Design the pin on which a guide roller turns. The roller is brass, 38 mm across and 10 mm thick with a 12 mm bore, and hangs under a bracket of 3 mm sheet. Taking the base plate as zero, the sheet's underside is at 19.5 mm and has an 8.2 mm hole. A blind M8 dome nut, threaded 9.6 mm deep, closes the joint on top. The web pushes the roller sideways with up to 150 N at a height of 14 mm. The pin must stay 5 mm clear of the plate in normal running, though the carriage may lean onto it and then be pushed along over spatter. Two per carriage makes 600 a year.

A shouldered pin lets the nut be drawn tight while the roller stays free, so this is one turned piece of C45. The 11.94 mm journal is 10.5 mm long and gives a 10 mm roller 0.5 mm of end play. Its shoulder then clamps against the sheet.

Above it, an 8 mm shank passes through the hole. The thread relief starts 0.8 mm inside the sheet, so the nut can seat fully. The thread ends 8 mm above the sheet and does not bottom in the blind nut.

The weakest section is the 6.4 mm relief, 7.7 mm above the load: 150 × 0.0077 = 1.16 N m on 25.7 mm³, or 45 MPa of bending.

The 16 mm head holds the roller up and ends 6.5 mm above the plate. Its lower edge is bevelled, 1.5 mm high and 3 mm wide, so that it slides over spatter if the carriage leans.

The head is round and the roller hides the journal, so without a hold for a tool the pin could turn with the nut, and the joint couldn't be relied on to draw tight or to come undone. The 10 mm flat under the head therefore has a broached hexagon socket, 5 mm across flats and 5 mm deep, for a key. Its mouth is countersunk to 8 mm, 1.5 mm high like the bevel, so that spatter that has passed under the bevel doesn't catch in it; 3.5 mm of full hexagon is left for the key. There is no room for a key over the plate, so the nut is turned with the bracket off the carriage.

The model, in build123d:

```python
"""Roller pin."""

from build123d import *

RELIEF_W = 2
RELIEF_D = {8: 6.4, 36: 34.6}
FORK_T = 3
FORK_TOP = 22.5
ROLLER_T = 10
ROLLER_PIN = 12
PIN_HEAD = 16
PIN_LOW = 6.5
PIN_BEVEL = 1.5
PIN_KEY, PIN_KEY_DEPTH = 5, 5  # hexagon socket under the head: across flats, depth
PIN_SEAT, PIN_RELIEF, PIN_L = FORK_TOP - FORK_T - ROLLER_T - 0.5, FORK_TOP - 0.8, FORK_TOP + 8


def turned(*points):
    """A body of revolution about z, from (radius, z) corners."""
    with BuildSketch(Plane.XZ) as section:
        Polygon(*points, align=None)
    revolve(section.sketch, Axis.Z)


under, journal, root = FORK_TOP - FORK_T, ROLLER_PIN / 2 - 0.03, RELIEF_D[8] / 2
with BuildPart() as pin:
    turned((0, PIN_LOW), (PIN_HEAD / 2 - 2 * PIN_BEVEL, PIN_LOW), (PIN_HEAD / 2, PIN_LOW + PIN_BEVEL), (PIN_HEAD / 2, PIN_SEAT), (journal, PIN_SEAT), (journal, under), (4, under), (4, PIN_RELIEF),
           (root, PIN_RELIEF), (root, PIN_RELIEF + RELIEF_W), (4, PIN_RELIEF + RELIEF_W), (4, PIN_L - 0.8), (root, PIN_L), (0, PIN_L))
    with BuildSketch(Plane.XY.offset(PIN_LOW)) as socket:
        RegularPolygon(PIN_KEY / 2, 6, major_radius=False)
    extrude(socket.sketch, amount=PIN_KEY_DEPTH, mode=Mode.SUBTRACT)
    mouth = PIN_KEY / 2 + PIN_BEVEL  # a 90 degree countersink, as high as the bevel, so that spatter doesn't catch in the socket
    with Locations((0, 0, PIN_LOW)):
        Cone(mouth, 0, mouth, align=(Align.CENTER, Align.CENTER, Align.MIN), mode=Mode.SUBTRACT)

result = pin.part
```
